Above an incubator's insulation, which ends 1,920 mm from the floor, one piece must carry eleven small electrical and gas units and a 120 × 90 mm control board, about 1 kg in all, hold two M4 earth studs, and tie the shell together. From the middle of the cabinet's front face, the side panels' inner faces are at x = ±481.3 mm, and their flanges reach in to ±442.5 with inner faces at y = 1.2 and 734.6; 4.2 mm screws arrive from the front at x = 0 and ±250 (height 1,850) and ±452 (1,870), and through the back panel, inner face y = 735.8, at x = 0 and ±220 (1,905); M6 bolts at x = 349, 389 and 428 (1,815) hold a door hinge pulled forward with 210 N. A blower plate, x = −5 to 370 and y = 310 to 665, must lift out past it, cables go down at (±455, 710), the space is dry, and 400 are needed yearly.

The units weigh little; the shell and the door hinge decide the form. It is one sheet of 2 mm galvanised DX51D, laser-cut and folded down at front and back. No water or ethanol gets here, so zinc is protection enough and painting is saved. At 2 mm a 4.2 mm tapping screw, with 1.4 mm pitch, holds by more than one turn. All thirty of its holes are 3.5 mm: at 3.2 mm, which suits sheet of about 1.2 mm, the screws would drive hard in 2 mm and could shear.

The front apron is 122 mm deep, because the hinge bolts sit 107 mm below the top. Their nuts are clinched into 8.7 mm holes, since no spanner gets behind the apron once the cabinet is shut.

The deck is 956 mm wide, 3.3 mm clear of each side panel. The rear flange is only 884 mm wide, so that it passes between the side panels' flanges and meets the back panel.

An opening of 391 × 371 mm leaves 8 mm round the blower plate. Two 22 mm holes in the rear corners take bushings for the cables.

The model, in CadQuery:

```python
"""Component mount."""

import cadquery as cq

HANDS = (-1, 1)
PILOT = 3.5  # for 4.2 tapping screws in 2 mm sheet
CLINCH = {4: (5.4, 7.9, 2), 6: (8.7, 11, 4)}  # self-clinching nuts: hole, across, high
WIDTH = 965
DEPTH = 737
SKIN = 1.2
FLANGE = 40
SIDE, REAR = WIDTH / 2, DEPTH - SKIN
INSET = SIDE - FLANGE - 0.5  # half the width between the side flanges
DECK_T, DECK_TOP = 2, 1922  # component mount
LINER_T = 1
LINER_Y = (20, 687)
BACK_WALL = LINER_Y[1] - LINER_T
MID_Y = (LINER_Y[0] + BACK_WALL) / 2
BUSHING_D = 22
DOOR_Z = (135, 1792)
BUSH_COLLAR = (18, 2.5)
HINGE_HOLES = (349, 389, 428)
HINGE_DROP = 19
HINGE_PLAY = 1.5
HINGE_Z = (DOOR_Z[0] - BUSH_COLLAR[1], DOOR_Z[1] + BUSH_COLLAR[1] + HINGE_PLAY)
HEAD_Z = (1807, 2014)
WELL_X = (-5, 370)
WELL_Y = (310, 665)
WELL_PLAY = 8
RELAYS = ("Air relay", "Water relay", "Door relay")
UNITS = {"Power supply": ((-80, 150), (51, 78, 28)), **{name: ((76 * k, 150), (45, 58, 28)) for k, name in enumerate(RELAYS)},
         "Terminal block": ((275, 150), (110, 22, 18)), "Outlet fuse": ((355, 200), (14, 45, 20)), "Accessory fuse": ((420, 60), (14, 45, 20)),
         "Door fuse": ((440, 130), (14, 45, 20)), "Capacitor": ((-70, 520), (38, 20, 30)), "Gas valve": ((-200, 480), (30, 30, 55)),
         "Limit relay": ((190, 255), (30, 30, 28))}  # place, size
EAR = 14
CONTROL_AT = (-300, 160)
CONTROL_POSTS = [(x, y) for x in (-55, 0, 55) for y in (-40, 40)]
CHASE = (455, 710)

STUDS = [(435, 650), (-380, 610)]  # earth studs
DECK_BUSHINGS = [(s * CHASE[0], CHASE[1]) for s in HANDS]
BACK_SCREWS = [(x, 1905) for x in (-220, 0, 220)]
RAIL_SCREWS = [(x, 1850) for x in (-250, 0, 250)]
ANGLE_Z = 1925  # middle of the two angles held by the screws at x = ±452, which sit 55 lower
ANGLE_SCREWS = [(s * 452, ANGLE_Z - 55) for s in HANDS]
UPPER_BOLTS = [(x, HINGE_Z[1] + HINGE_DROP) for x in HINGE_HOLES]
UNIT_SCREWS = [(x + s * (size[0] + EAR) / 2, y) for (x, y), size in UNITS.values() for s in HANDS]
CONTROL_SEATS = [(CONTROL_AT[0] + x, CONTROL_AT[1] + y) for x, y in CONTROL_POSTS]


def fold(width, face, foot, end, t):
    """Bent sheet along X: a flange from foot up to the deck, its outside at y = face, and the deck on to y = end.

    The inner radius is one thickness."""
    s = 1 if end > face else -1
    return (
        cq.Workplane("YZ")
        .moveTo(face, foot)
        .lineTo(face, DECK_TOP - 2 * t)
        .tangentArcPoint((s * 2 * t, 2 * t))
        .lineTo(end, DECK_TOP)
        .lineTo(end, DECK_TOP - t)
        .lineTo(face + s * 2 * t, DECK_TOP - t)
        .tangentArcPoint((-s * t, -t))
        .lineTo(face + s * t, foot)
        .close()
        .extrude(width / 2, both=True)
    )


def holes(plane, origin, points, d, reach=10):
    return cq.Workplane(plane, origin=origin).pushPoints(points).circle(d / 2).extrude(reach, both=True)


# The opening over the blower plate.
well = (
    cq.Workplane("XY", origin=(0, 0, DECK_TOP))
    .moveTo(sum(WELL_X) / 2, sum(WELL_Y) / 2)
    .rect(WELL_X[1] - WELL_X[0], WELL_Y[1] - WELL_Y[0])
    .offset2D(WELL_PLAY)
    .extrude(-DECK_T)
)

FRONT, BACK, DECK = (0, 0, 0), (0, REAR, 0), (0, 0, DECK_TOP)

result = (
    fold(WIDTH - 9, SKIN, HEAD_Z[0] - 7, REAR - 2 * DECK_T, DECK_T)
    .union(fold(2 * INSET, REAR, DECK_TOP - 32, MID_Y, DECK_T))
    .cut(well)
    .cut(holes("XZ", FRONT, RAIL_SCREWS + ANGLE_SCREWS, PILOT))
    .cut(holes("XZ", BACK, BACK_SCREWS, PILOT))
    .cut(holes("XY", DECK, UNIT_SCREWS, PILOT))
    .cut(holes("XZ", FRONT, UPPER_BOLTS, CLINCH[6][0]))
    .cut(holes("XY", DECK, CONTROL_SEATS, 4.2))
    .cut(holes("XY", DECK, STUDS, 4))
    .cut(holes("XY", DECK, DECK_BUSHINGS, BUSHING_D))
)
```
